- Drives a position sensor from a robot's slewing gear, and must follow it both ways without backlash.
- Slewing gear: module 6, 20°, 36 teeth. The sensor's axis may lie 150 to 175 mm from the gear's. The gear's teeth reach from 5 mm below the sensor's mounting face to 50 mm above it.
- Sensor: 10 mm shaft, standing 25 mm above its mounting face. Two fixing screws sit 60 mm either side of the shaft, with heads 10 mm across and 6 mm high.
- A loose toothed half, 6 mm thick with a 30 mm bore, runs on top of this part. A 1.5 mm retaining clip for 30 mm shafts holds it. Its own windows for the springs are 2.4 mm deep and, with the teeth in line, stand 0.5 mm round from this part's.
- Two coil springs, 6 mm across, 16 mm long as fitted and 18.5 N each, turn the halves against each other.
- Light load, greased. 20 a year.

Seventeen teeth is about the fewest that a 20° hob cuts without undercutting them. It puts the sensor 108 + 51 = 159 mm from the gear's axis.

The tip circle has a radius of 57 mm and would meet the sensor's screw heads. A hub 12 mm high lifts the teeth over them, and leaves room for an M4 set screw to grip the shaft. The teeth are 10 mm wide, enough for a sensor, and are thinned by 0.2 mm so that the two halves can spread.

Above them a 29.94 mm spigot carries the loose half, with a groove for its clip. Two blind windows, 16.4 × 10 mm and 4 mm deep, hold the springs 28 mm from the axis, which gives 2 × 18.5 × 0.028 = 1.0 N m. C45 is turned, hobbed and only then milled for the windows, which are lined up on a tooth within 0.1 mm. In mesh the loose half's windows stand less than 0.4 mm round from these, and only this offset lets the springs turn the halves.

The part in build123d (millimetres):

```python
"""Count pinion. Turns the slew encoder; the scissor half runs on its spigot. Its z = 0 is the hub's underside, 3 mm above the encoder's mounting face."""

import math
from build123d import *

MODULE = 6
COUNT_TEETH = 17
BACKLASH, COUNT_BACKLASH = 0.06, 0.2  # taken off each tooth of the slewing gear, and of this pinion
COUNT_HUB, COUNT_FACE, SCISSOR_T, SCISSOR_SEAT = 12, 22, 6, 30
SCISSOR_CLIP_Z = COUNT_FACE + SCISSOR_T + 0.2
WINDOW_R = 28
WINDOW_W = 10
WINDOW_L = 16.4
WINDOW_DEPTHS = (4, 2.4)
CLIP_GROOVE, CLIP_T = 28.6, 1.5  # DIN 471 30
ENCODER_SHAFT = 10
PLAY = 0.06
X, Y, Z = Vector(1, 0, 0), Vector(0, 1, 0), Vector(0, 0, 1)
SIDES = (-1, 1)
UPWARD = (Align.CENTER, Align.CENTER, Align.MIN)
CUT = Mode.SUBTRACT


def facing(at, way, spin=0):
    """A place whose z points along way; its x lies along X (along Y, if way is X), turned by spin."""
    way = Vector(way).normalized()
    first = Y if abs(way.X) > 0.9 else X
    return Plane(at, x_dir=first - way * first.dot(way), z_dir=way).location * Rot(0, 0, spin)


def edges_through(points, closed=True):
    """Lines through the points (u, v); a third number rounds that corner, or chamfers it if negative."""
    flat, runs = [Vector(p[0], p[1]) for p in points], []
    for k, p in enumerate(points):
        here, size = flat[k], p[2] if len(p) > 2 else 0
        if not size:
            runs.append((here, None, here))
            continue
        back, ahead = (flat[k - 1] - here).normalized(), (flat[(k + 1) % len(flat)] - here).normalized()
        half = math.radians(back.get_angle(ahead)) / 2
        cut = size / math.tan(half) if size > 0 else -size
        a, b = here + back * cut, here + ahead * cut
        runs.append((a, Edge.make_three_point_arc(a, here + (back + ahead).normalized() * (size / math.sin(half) - size), b) if size > 0 else Edge.make_line(a, b), b))
    edges = []
    for k, (_, corner, end) in enumerate(runs):
        edges += [corner] if corner else []
        start = runs[(k + 1) % len(runs)][0]
        if (closed or k < len(runs) - 1) and (start - end).length > 1e-6:
            edges.append(Edge.make_line(end, start))
    return edges


def outline(points, plane=Plane.XY):
    return plane * Face(Wire(edges_through(points)))


def oblong(u0, u1, v0, v1, r=0):
    return [(u0, v0, r), (u1, v0, r), (u1, v1, r), (u0, v1, r)]


def slab(points, plane, thickness, mode=Mode.ADD):
    extrude(outline(points, plane), amount=thickness, dir=plane.z_dir, mode=mode)


def turned(points, place=Location(), mode=Mode.ADD):
    """A profile (r, z) revolved about the z of place."""
    revolve(place * outline(points, Plane.XZ), axis=Axis.Z.located(place), mode=mode)


def rounds(points, way, d, length, mode=Mode.ADD):
    with Locations(*[facing(p, way) for p in points]):
        Cylinder(d / 2, length, align=UPWARD, mode=mode)


def holes(points, way, d, depth):
    rounds(points, way, d, depth, CUT)


def tooth_half(teeth, module, r, backlash):
    """Half the angle of an involute tooth of 20 degrees at the radius r."""
    base = module * teeth / 2 * math.cos(math.radians(20))
    involute = lambda a: math.tan(a) - a
    return (math.pi / 2 - backlash / module) / teeth + involute(math.radians(20)) - involute(math.acos(min(base / r, 1)))


def spur_teeth(teeth, z, width, backlash=BACKLASH):
    """Cuts the gaps of a spur gear; a tooth lies on +X."""
    pitch_r = MODULE * teeth / 2
    root, tip = pitch_r - 1.25 * MODULE, pitch_r + MODULE + 1.5
    angle, nose = math.radians(20), 0.2 * MODULE
    corner = (math.pi / 4 - 1.25 * math.tan(angle)) * MODULE + backlash / 2 - nose * math.tan(math.pi / 4 - angle / 2)
    polar = lambda r, a: Vector(r * math.cos(a), r * math.sin(a), z)
    flank = lambda r, s: polar(r, s * (math.pi / teeth - tooth_half(teeth, MODULE, r, backlash)))

    def hobbed(k, s):
        """The root's fillet in four steps, as the hob's rounded corner leaves it."""
        centre = Vector(root + nose, (1.25 * MODULE - nose) / math.tan(angle) * (k / 4) ** 1.5)
        cut = centre + (centre - Vector(pitch_r, 0)).normalized() * nose
        return polar(cut.length, s * (math.atan2(cut.Y, cut.X) - (centre.Y - corner) / pitch_r))

    start = math.hypot(hobbed(4, 1).X, hobbed(4, 1).Y)
    edges = [Edge.make_line(hobbed(0, -1), hobbed(0, 1)), Edge.make_line(flank(tip, -1), flank(tip, 1))]
    for s in SIDES:
        edges += [Edge.make_spline([hobbed(k, s) for k in range(4)] + [flank(start, s)]), Edge.make_spline([flank(start + (tip - start) * (k / 5) ** 1.5, s) for k in range(6)])]
    gap = Face(Wire.combine(edges)[0])
    extrude([gap.rotate(Axis.Z, 360 * (k + 0.5) / teeth) for k in range(teeth)], amount=width, dir=Z, mode=CUT)


COUNT_TIP = MODULE * (COUNT_TEETH / 2 + 1)


def spring_windows(shift):
    return [oblong(s * WINDOW_R - WINDOW_W / 2, s * WINDOW_R + WINDOW_W / 2, s * shift - WINDOW_L / 2, s * shift + WINDOW_L / 2, 2) for s in SIDES]


seat, groove, low, high = (SCISSOR_SEAT - PLAY) / 2, CLIP_GROOVE / 2, SCISSOR_CLIP_Z - 0.05, SCISSOR_CLIP_Z + CLIP_T + 0.05
with BuildPart() as p:
    turned([(ENCODER_SHAFT / 2, 0), (14, 0, -0.5), (14, COUNT_HUB), (COUNT_TIP, COUNT_HUB), (COUNT_TIP, COUNT_FACE), (seat, COUNT_FACE),
            (seat, low), (groove, low), (groove, high), (seat, high), (seat, high + 2, -0.5), (ENCODER_SHAFT / 2, high + 2)])
    spur_teeth(COUNT_TEETH, COUNT_HUB, COUNT_FACE - COUNT_HUB, COUNT_BACKLASH)
    for window in spring_windows(0):
        slab(window, Plane.XY.offset(COUNT_FACE - WINDOW_DEPTHS[0]), WINDOW_DEPTHS[0], CUT)
    holes([(0, 0, 6)], X, 4, 14)  # M4

result = p.part
```
